- **Job:** fingers turn this to level a surveying instrument, with about 0.1 N m.
- **Datum:** the 12 mm collar of a steel screw, on which the knob stands. Heights are from there, on the screw's axis.
- **Screw:** above the collar it has a plain turned seat, 10 mm across and 3.7 mm high, which must drive the knob.
- **Nut above:** its 15 mm collar comes down to height 3.7. A small screw in it reaches 8.14 mm from the axis over its corners, no lower than height 6.
- **Body above:** a flat underside that comes down to height 10.7.
- **Plate below:** 2.6 mm under the datum. The screw, with its knob, leans up to 6.8° over it, about a point 7.6 mm below the datum.
- **Surroundings:** sun, rain, mud, -20 to +50 °C.
- **Quantity:** 4,500 a year.

The nut comes down almost to the knob's seat, so the knob has to surround it. It is a cup: a 3 mm web grips the screw, and a well of 17 to 17.4 mm takes the nut's collar. It clears the nut's screw by 0.48 mm. A well 0.8 mm narrower would still take the collar, but it would clear that screw by only 0.08 mm, which a moulded knob, pressed on, can't be sure to keep.

The outside is 35 mm. At 6.8° the rim drops 17.5 x sin 6.8° = 2.1 mm, which leaves about 0.5 mm over the plate. At 0.1 N m the fingers push with 6 N. The height of 10.5 mm just clears the body.

At 4,500 a year moulding pays, and ASA stands sunlight. The ring between well and rim is cored out from below, so the walls round it stay between 2.2 and 2.7 mm and don't sink. The 36 flutes deepen toward the top for draft. The bore of 9.95 mm is pressed over the seat. On a plain seat it could slip: the grip is 0.05 mm, a moulded bore can vary by as much, and at +50 °C the ASA has grown 0.02 mm more than the steel. So the screw's designer is asked for a straight knurl on the seat, 10.3 mm over its crests. It bites 0.17 mm into the plastic all round, and still 0.14 mm in a wide bore on a hot day. The seat must have it before a knob is pressed on.

CAD program (CadQuery, mm):

```python
"""Footscrew knob."""

import math
import cadquery as cq

WALL = 2.3  # over the cored ring
FOOT_KNOB_D = 35
FOOT_KNOB_H = 10.5


def flutes(count, diameter, groove, start, end):
    """Grip flutes round a knob; they deepen toward its top, for draft."""
    length = end - start
    root = groove / 2 + length * math.tan(math.radians(1.5))
    flute = cq.Solid.makeCone(groove / 2, root, length)
    return (
        cq.Workplane("XY", origin=(0, 0, start))
        .polarArray(diameter / 2 + groove * 0.2, 180 / count, 360, count)
        .eachpoint(lambda loc: flute.moved(loc))
    )


def make_footscrew_knob():
    profile = [
        (9.95, 0), (21.4, 0), (21.8, FOOT_KNOB_H - WALL), (FOOT_KNOB_D - 5.8, FOOT_KNOB_H - WALL),
        (FOOT_KNOB_D - 5.4, 0), (FOOT_KNOB_D, 0), (FOOT_KNOB_D - 0.4, FOOT_KNOB_H),
        (17.4, FOOT_KNOB_H), (17, 3), (9.95, 3),
    ]  # the bore needs a knurl of 10.3 on the screw's seat, which is still plain
    knob = (
        cq.Workplane("XZ")
        .polyline([(d / 2, z) for d, z in profile])
        .close()
        .revolve(360, (0, 0, 0), (0, 1, 0))
    )
    knob = knob.faces(">Z").edges(cq.selectors.RadiusNthSelector(-1)).fillet(1.5)
    knob = knob.faces(">Z").edges(cq.selectors.RadiusNthSelector(0)).fillet(0.5)
    return knob.cut(flutes(36, FOOT_KNOB_D, 1.6, 0, FOOT_KNOB_H))


result = make_footscrew_knob()
```
